In a drone's direct-drive motor this rotating end plate joins magnet ring, shaft and propeller, at up to 3,800 rpm, 30 N m and 510 N of thrust, which pulls it off the motor on half the units and presses it on in the others. Heights count from the motor's mounting face: the magnet ring, 134 mm inside and 140 mm outside, ends at 48 mm; the upper bearing's inner ring, 22.8 mm across, ends at 43.95 mm; windings reach 44 mm, out to 118 mm diameter; and the bearing housing, 52 mm across, also ends at 44 mm. The shaft has an 18.03 mm seat under a 22 mm head 3 mm thick, and the propeller takes four M5 screws on a 38 mm circle; cooling air must pass, salt is present, and 192 are needed a year.

Running true matters most at 3,800 rpm, so I turn the plate from 6061 and cut its bore and magnet seat on the lathe. Recess, vents and threads are milled afterwards.

The 18 mm bore is a press fit on the shaft's 18.03 mm seat. When the propeller pulls, the plate bears against the shaft's head, sunk in a recess 3.2 mm deep. When it pushes, a 22 mm foot bears on the bearing's inner ring alone. Neither direction relies on the press fit.

A 133.9 mm spigot centres the magnet ring and leaves 0.05 mm for adhesive. The web lies 4 mm above the windings and thickens from the rim towards the hub, where 12 mm of metal holds the M5 threads. The propeller's face is at 58 mm.

Six 24 mm vents let air through. They leave 151 mm of web on their circle; at 30 N m the shear there is below 1 MPa.

The part in CadQuery (millimetres):

```python
"""Bell."""

import math
import cadquery as cq

BOND = 0.1
TOWER_TOP = 44
BEARING_W = 10
BEARING_Z = (3, TOWER_TOP - BEARING_W)
END_PLAY = 0.05  # the shaft nut draws each inner ring so far in, against the spacer: the pair runs back to back without play
RACE_Z = (BEARING_Z[0] + END_PLAY, BEARING_Z[1] - END_PLAY)
MOTOR_D = 140
CAN_BORE = 134
BELL_Z, BELL_RIM, BELL_LIP, BELL_WEB, HUB_D, PROP_Z = 48, 3, 3, 55, 54, 58
BELL_FOOT, BELL_BORE = RACE_Z[1] + BEARING_W, 18
VENTS, VENT_D, VENT_R = 6, 24, 47
SHAFT_HEAD_D = 22
SHAFT_HEAD_T = 3
PROP_SCREW_R = 19


def sin(degrees):
    return math.sin(math.radians(degrees))


def cos(degrees):
    return math.cos(math.radians(degrees))


PROP_HOLES = [(PROP_SCREW_R * cos(90 * k + 45), PROP_SCREW_R * sin(90 * k + 45)) for k in range(4)]


def turned(*corners):
    """Revolves a section, given as (diameter, z), about Z."""
    section = cq.Workplane("XZ").polyline([(d / 2, z) for d, z in corners]).close()
    return section.revolve(360, (0, 0, 0), (0, 1, 0))


def make_bell():
    bore, lip, seat = BELL_BORE, BELL_Z - BELL_LIP, PROP_Z - SHAFT_HEAD_T - 0.2
    bell = turned((bore, BELL_FOOT), (SHAFT_HEAD_D, BELL_FOOT), (SHAFT_HEAD_D, lip + 1), (HUB_D, lip + 1), (HUB_D, BELL_Z),
                  (CAN_BORE - 8, BELL_Z), (CAN_BORE - 8, lip),
                  (CAN_BORE - BOND - 1, lip), (CAN_BORE - BOND, lip + 0.5), (CAN_BORE - BOND, BELL_Z), (MOTOR_D, BELL_Z), (MOTOR_D, BELL_Z + BELL_RIM - 1),
                  (MOTOR_D - 2, BELL_Z + BELL_RIM),
                  (HUB_D + 6, BELL_WEB), (HUB_D, PROP_Z), (SHAFT_HEAD_D + 0.4, PROP_Z), (SHAFT_HEAD_D + 0.4, seat), (bore + 1, seat), (bore, seat - 0.5))
    return (
        bell
        .faces(">Z").workplane(origin=(0, 0, PROP_Z))
        .polarArray(VENT_R, 0, 360, VENTS).hole(VENT_D)
        .faces(">Z").workplane(origin=(0, 0, PROP_Z))
        .pushPoints(PROP_HOLES).hole(5)
    )


result = make_bell()
```
